In a small gripper, a motor turns a screw spindle through a slipping ring. The ring needs a round seat, but the motor shaft has a flat. Design the piece between them.

The shaft is 6 mm in diameter, with its flat 2.5 mm from the axis. The ring is a bought tolerance ring for a 10 mm seat, 11.5 mm outside and 8 mm long. It sits in a bore in the spindle's collar, 11 mm deep. The shaft ends 1 mm above the floor of that bore.

The ring slips at 0.6 N m, and your part must never slip before it. The spindle has its own bearing, so the shaft should not be forced sideways if the two axes differ slightly. The claw is open to dust and damp. Five a year.

The outside has to be a true 10 mm cylinder for the ring, and the inside has to drive on a flat. I turn it from 303 bar, which resists damp and cuts easily, and mill the bore to shape.

The bore follows the shaft with 0.06 mm of play all round: 3.06 mm radius, flat at 2.56 mm. The hub can then float, so it passes torque and hardly pushes the shaft sideways. The flat makes the drive positive, which leaves the ring as the only thing that slips.

It is 10 mm long. The 8 mm ring has 1 mm to spare at each end, and the hub stays 1 mm below the collar's mouth. The shaft reaches 9 mm into it.

The bore's corners have the 1.25 mm radius of a 2.5 mm cutter. With the axes exactly in line, a perfectly sharp shaft edge would just touch them; the play lets the hub move clear. The wall is 1.9 mm at its thinnest.

The model, in CadQuery:

```python
"""Slip hub."""

import math
import cadquery as cq

GEAR_SHAFT = 6
GEAR_FLAT = 2.5
SLIP_HUB_D, SLIP_HUB_LENGTH = 10, 10
SLIP_PLAY = 0.06

SLIP_BORE_R, SLIP_FLAT = GEAR_SHAFT / 2 + SLIP_PLAY, GEAR_FLAT + SLIP_PLAY
half_flat = math.sqrt(SLIP_BORE_R**2 - SLIP_FLAT**2)

bore = (
    cq.Workplane("XY")
    .moveTo(SLIP_FLAT, half_flat)
    .threePointArc((-SLIP_BORE_R, 0), (SLIP_FLAT, -half_flat))
    .close()
    .extrude(SLIP_HUB_LENGTH)
)

hub = (
    cq.Workplane("XY")
    .circle(SLIP_HUB_D / 2)
    .extrude(SLIP_HUB_LENGTH)
    .faces("<Z or >Z")
    .edges()
    .chamfer(0.2)
    .cut(bore)
)

result = hub
```
